A link in a derailleur swings through 32 degrees on this pin, inside a pocket in an aluminium body. The pin is pushed in from the rear, once, and must never work loose or need a fastener that shows.

All lengths are from the pocket's front wall. Ahead of it is a blind hole, 3.5 mm in diameter and 5.3 mm deep. The pocket runs 8.4 mm back and holds the link's hub, which has a 4.5 mm bore. Behind that, the rear wall is 3.2 mm thick and bored 4.5 mm through; the pin should end flush with it.

The link can push sideways with 600 N, centred 2.4 mm behind the front wall. Water and salt get in. Quantity: 150,000 a year.

The link needs a smooth journal and the body needs a firm grip, so the pin has two diameters. The journal is ground to 4.45 mm, for 0.05 mm of play, and is 8.4 + 3.2 = 11.6 mm long. The tip is knurled to 3.56 mm and bites into the 3.5 mm hole. Its shoulder stops against the pocket's front wall and sets the depth.

The tip is 4.5 mm long, leaving 0.8 mm at the hole's end for air and chips. Its chamfered end and the small chamfer on the journal let the pin find both bores.

The rear wall is no prop at first: the pin has 0.025 mm of play on each side there, and bends less than 0.01 mm. So the tip alone must hold 600 N × 2.4 mm = 1.44 N·m at the step, or about 340 MPa on 3.5 mm. That is well above the yield of soft stainless 304, some 210 MPa, but the tip is extruded cold in the heading machine. This takes nearly 40% off its section and lifts the yield beyond 600 MPa, so the pin must not be annealed afterwards. Passivating finishes the pin.

The part in FreeCAD (millimetres):

```python
"""Inner pin."""

import FreeCAD as App
import Part
from FreeCAD import Vector

PLAY = 0.05
KNURL = 0.06  # a knurled pin over its reamed hole
PIN_LEAD = 0.1
PIN_D = 4.5
TAIL_D = 3.5
REAR_EAR_X = -17.2
POCKET_X = (-14, -5.6)
PIN_TIP = 4.5

PIN_R = (PIN_D - PLAY) / 2
INNER_PIN = [(0, -PIN_TIP), (TAIL_D / 2 - 0.3, -PIN_TIP), ((TAIL_D + KNURL) / 2, -PIN_TIP + 0.6), ((TAIL_D + KNURL) / 2, 0),
             (PIN_R - PIN_LEAD, 0), (PIN_R, 2 * PIN_LEAD), (PIN_R, POCKET_X[1] - REAR_EAR_X), (0, POCKET_X[1] - REAR_EAR_X)]

profile = Part.makePolygon([Vector(x, 0, z) for x, z in INNER_PIN + INNER_PIN[:1]])
pin = Part.Face(profile).revolve(Vector(0, 0, 0), Vector(0, 0, 1), 360)

top = POCKET_X[1] - REAR_EAR_X
rim = [e for e in pin.Edges if isinstance(e.Curve, Part.Circle) and abs(e.Curve.Center.z - top) < 1e-6]
result = pin.makeFillet(0.4, rim)
Part.show(result)
```
